A robot arm's wrist seams each have an open groove in which screw heads sit. This part closes the groove against oil and chips, and must come away by hand for a spanner. Heights are from the fixed flange's rim.

- Fixed seat Ø73.2, from 0 to 0.8 mm
- Groove from 0.8 to 4.3 mm, screw heads inside Ø69
- PTFE ring, outside Ø73.1, from 4.3 to 5.8 mm; it turns at up to 30 rpm and could creep toward the groove
- A step of the turning housing at 5.8 mm, which may not rub
- One of the four seams does not turn, and has a plain Ø73.2 seat from 4.5 mm
- 8,000 a year

The ring has to grip without a fastener, so it is a stretch band. It is moulded in oil-resistant NBR with a Ø71.1 bore and goes on Ø73.2, a stretch of 3 %.

It is 5.3 mm high. Lying against the rim, it covers the last groove edge, rests on 1 mm of the PTFE ring and stays 0.5 mm off the turning step. The wall is 1.7 mm as moulded.

Inside runs a rib, 0.8 mm deep, from 0.9 to 4.2 mm. It drops into the groove, keeps the band from wandering and stands 0.1 mm from the PTFE ring, which therefore cannot creep off its seat. Stretched, the rib's inside lies near Ø71.6, well clear of the screw heads. Its lower edge is bevelled. The closed section has no joint to leak and comes straight from a compression mould.

CAD program (build123d, mm):

```python
"""Small flat ring."""

from types import SimpleNamespace as Sizes
from build123d import *

LEAD = 0.4  # lead-in chamfer
LIP_GAP = 0.1  # from the rib to the PTFE ring, and to the edge of the fixed seat


class Seam(Sizes):
    """Hexagon screws stand in a port, drop through keyholes in a flange and lock with a twist; a flat ring covers their heads."""

    step = 0.8  # the flat ring's seat on the flange's side of the spanner gap
    seat_deep = 0.9
    band_cover = 0.6  # of the flat ring as moulded, over its seats
    band_play = 0.5  # it lies against the flange's rim, and stays this far off the step that turns past it
    stretch = 1.03  # seat over moulded bore: 110.9 goes on 114.2, and 71.1 on 73.2

    def __init__(self, **sizes):
        super().__init__(**sizes)
        self.seat_r = self.r - self.seat_deep
        self.bearing_face = self.rim + self.step
        self.first = 180 / self.count
        self.bore_r = self.bolt_r - self.m - 1


SMALL_SEAM = Seam(r=37.5, rim=1.7, band=5.8, spigot_r=35.5, spigot=4, bolt_r=31, count=8, m=3, tap=6, key_d=6.8, twist=12)
STAR = Sizes(seat=5.2, lining=0.8, friction=0.4, thickness=1.2, washer=0.8, spring=3, face=3.5, play=0.1)
SHAFT_FLAT = Sizes(deep=0.6, at=180, run_out=0.3)  # drives the pressure washer and the code wheel
STANDOFF = Sizes(flats=5, m=3, thread=6, lower=20, middle=10, upper=16)  # locked, at 0.8 N m; the cap screws go in dry at 0.4 N m and cannot turn them
BOARD = 1.6
BRACKET = Sizes(thickness=1.5, arm=8.5, ring=6, corner=1.5, bend=1.5, pad_wide=19, pad_deep=12, tab_wide=19, tab=4.5)
GUARD = Sizes(gap=0.5, neck=6, drop=4, wide=15, below=1.5, window=4, window_high=7, tie_below=5)  # the bracket's tongue between wires and brake star
READHEAD = Sizes(deep=8, wide=16, high=4, screws=11, screw=8, gap=0.5)
CODE_WHEEL = Sizes(top=17, hub=3.6, hub_wall=2.5, disc=0.8, screw=3, screw_z=14.9)
TUBE_BEARING = Sizes(section=3, width=4, flange=0.8)  # F6701 and F6703
MAGNET_RING = Sizes(section=7, high=4.4, track=1.4, hub=5, screw_z=2.9, flat=0.3, flat_long=3)  # carries no torque: its set screw is only snug, and comes out for a change of board
TUBE_BUSH = Sizes(skirt=2.2, wall=0.8, lip=0.8, barb=0.3, groove=1, slit=0.5)  # the wires' edge guard
FOOT = Sizes(thickness=2, flange=5.5, screws=3.3, count=4, m=2, screw=5, flat_at=15)  # the cable tube's flange and its screws, outward from the tube's wall
CAP = Sizes(wall=2, proud=0.3, bead=1.3, bead_top=4, crown_from=1.8, pocket_d=6.6, floor=1.8, boss_d=9.4, draft=1.5, screw=6, washer=0.5,
            step=0.4, lap=2, gap=0.4, skirt=0.15, pad=0.4, pad_wide=19, pad_below=11, rib=0.8, rib_wide=2, gate=3)


class Joint(Sizes):
    """One size of joint. The gear has the sizes of a hat-type strain wave unit."""

    slide = 1.5  # length of the slide ring
    slide_wall = 0.8
    lip = 2  # the stator's stop, under the deck
    sleeve = 4  # wall round the stator where the wires pass
    plate_lip = 5  # from the rear bearing to the housing's shoulder
    preload_room = 2
    hub_floor = 3.5  # the output flange, under the front bearing
    pilot = 2.5  # height of the output flange's rim round the circular spline
    relief = 0.15  # of the shaft behind the rear bearing's seat

    def __init__(self, **sizes):
        super().__init__(**sizes)
        seam = self.seam
        self.r = seam.r
        self.room_r = self.r - self.wall
        self.rim_r = self.r - CAP.step
        self.face = -self.out - seam.spigot
        self.spline = -self.out + seam.bearing_face
        self.neck = -self.out + seam.rim + seam.band
        self.end = self.neck - self.slide
        self.race = self.spline + self.spline_w
        self.brim = self.race + self.race_w
        self.plate = self.brim + self.brim_w
        self.shoulder = self.plate + self.plate_w
        self.stack = self.deck - self.lip - self.stack_w
        self.rear = self.shoulder - self.plate_lip - self.bearing.width
        self.collar = self.race + self.cam_hub
        self.cam = self.race - self.cam_w  # the cam lies wholly under the teeth
        self.front = self.cam - 0.5 - self.bearing.width
        self.hub = self.front - self.hub_floor
        self.shaft_r = self.bearing.bore_r - 0.5
        self.flat_r = self.shaft_r - SHAFT_FLAT.deep
        self.shaft_top = self.deck + CODE_WHEEL.top - CODE_WHEEL.disc
        self.star = self.deck + STAR.seat + STAR.lining
        self.washer = self.star + STAR.thickness + STAR.lining
        self.clip = self.washer + STAR.washer + STAR.spring
        self.guard = self.stator_r + self.sleeve + GUARD.gap
        self.board = self.deck + STANDOFF.lower
        self.bracket = self.board + BOARD + STANDOFF.middle
        self.bracket_top = self.bracket + BRACKET.thickness
        self.boss = self.bracket_top + STANDOFF.upper
        self.magnet = self.bracket_top + TUBE_BEARING.flange
        self.tube_foot = self.hub - FOOT.thickness
        self.tube_top = self.magnet + MAGNET_RING.high + LIP_GAP + TUBE_BUSH.skirt
        self.bush = self.tube_top - TUBE_BUSH.skirt
        self.read_r = self.tube_r + MAGNET_RING.section + READHEAD.gap + READHEAD.deep / 2


def profile(points):
    """A half section through (radius, z), to be revolved about Z."""
    with BuildSketch(Plane.XZ) as section:
        Polygon(*points, align=None)
    return section.sketch


seam = SMALL_SEAM

inner, outer = seam.seat_r / seam.stretch, seam.seat_r + seam.band_cover
rib_r, rib_top, top = inner - Joint.slide_wall, seam.band - Joint.slide - LIP_GAP, seam.band - seam.band_play
rib = [(inner, rib_top), (rib_r, rib_top), (rib_r, seam.step + LEAD), (inner, seam.step + LIP_GAP)]
with BuildPart() as ring:
    revolve(profile([(inner, 0), (outer, 0), (outer, top), (inner, top), *rib]), Axis.Z)

result = ring.part
```
